This is the stationary half of a 10 A switch, 250 V AC or 30 V DC, in a small relay. It sits on a copper terminal 0.5 mm thick, in a 1.35 mm hole, on a part of the strip 4 mm wide. Behind the strip 1 mm is free.

Two such terminals face each other with 3.6 mm between their surfaces. A moving contact 1.65 mm thick, with domed faces 2.8 mm across, travels between them. When it rests on one side, at least 0.5 mm of air must remain on the other. It arrives with up to 0.5 N and may be tilted by 4.5 degrees.

The face has to stand arcing for the life of the relay, and the joint to the terminal must carry the full current. We need 8,000,000 a year.

The gap sets the height. Of the 3.6 mm between terminals, the moving contact takes 1.65 mm and the air at least 0.5 mm, so each fixed face can stand at most 0.72 mm proud. I use 0.7 mm, which leaves a 0.55 mm gap and as much silver as possible to wear.

The head is 2.8 mm across, to match its partner. It is domed by 0.15 mm, so its surface slopes 12 degrees at the rim; a partner tilted by 4.5 degrees still meets the crown and not an edge.

Silver carries the current well and its oxide breaks down in the arc's heat, and it is soft enough to head cold from wire. The 1.3 mm shank drops into the hole and is riveted over to a head 2 mm across and 0.3 mm high. That swells the shank and clamps silver to copper, without solder near the arc.

The model, in OpenSCAD:

```openscad
// Fixed contact.

$fn = 96;

PIN_T = 0.5;
BUTTON_D = 2.8;
BUTTON_H = 0.7;
DOME = 0.15;
SHANK_D = 1.3;
CLINCH = [2, 0.3];

eps = 0.01;

// The domed head of a contact rivet.
module button() {
    r = BUTTON_D / 2;
    dome_r = (r * r + DOME * DOME) / (2 * DOME);
    rim_angle = asin(r / dome_r);
    steps = 16;
    rotate_extrude()
        polygon(concat(
            [[0, 0], [r, 0]],
            [for (i = [steps : -1 : 0])
                let (a = rim_angle * i / steps)
                [dome_r * sin(a), BUTTON_H - dome_r * (1 - cos(a))]]
        ));
}

module rod(d, z0, z1) {
    translate([0, 0, z0])
        cylinder(d = d, h = z1 - z0);
}

union() {
    button();
    // the shank runs slightly into the head and the clinch
    rod(SHANK_D, -PIN_T - eps, eps);
    rod(CLINCH[0], -PIN_T - CLINCH[1], -PIN_T);
}
```
